- Carries vacuum down to a screw's head while a screwdriver bit turns inside it.
- Datum: the seat on which the tube's collar rests. The collar is 4 mm long, with a 6 mm bore, and sits above the datum at the tube's upper end.
- Below the datum the tube slides through a 6 mm guide hole, 2 mm long.
- A tip closes the lower end. Its shoulder must lie 89 mm below the datum, and its spigot is 4.4 mm in diameter and 4 mm long.
- The bit is 3 mm thick up to 12 mm above the datum, and 4 mm thick from 13 mm up. The tube can rise 14 mm over it.
- Loads: a spring force of up to 7 N along the tube, and 0.6 bar of vacuum.
- One per machine, 200 yearly.

Tube from stock does the whole job: drawn stainless 304, cut to length, with its ends squared and its outside polished. It does not rust where a plating would wear off, and it takes solder at both ends.

The length follows from the neighbours: 4 mm through the collar and 89 mm down to the tip's shoulder make 93 mm.

The outside is 5.96 mm. In the 6 mm guide hole that leaves 0.04 mm for sliding, and the same gap in the collar fills with solder.

The wall is 0.73 mm, so the bore is 4.5 mm. It takes the tip's 4.4 mm spigot. It also clears the 4 mm part of the bit, which enters the top of the tube when this has risen 14 mm. Round the 3 mm part, the air has π/4 × (4.5² − 3²) = 8.8 mm² to flow through.

The part in FreeCAD (millimetres):

```python
"""Suction tube, upright, with z = 0 at its lower end; the seat of the collar, the brief's datum, is at z = 89.

SLEEVE_Z and TIP_Z are counted from a level 27 above that seat.
"""

import FreeCAD as App
import Part
from FreeCAD import Vector

SLEEVE_Z = (-29, -27)
TUBE_D = 6
TUBE_WALL = 0.75
TIP_Z = -122
COLLAR_L = 4
TIP_L = 6

TUBE_FIT = TUBE_D - 0.04
TUBE_L = SLEEVE_Z[1] + COLLAR_L - TIP_Z - TIP_L
outer = TUBE_FIT
inner = TUBE_D - 2 * TUBE_WALL
length = TUBE_L

tube = Part.makeCylinder(outer / 2, length)
tube = tube.cut(Part.makeCylinder(inner / 2, length))

result = tube
Part.show(result)
```
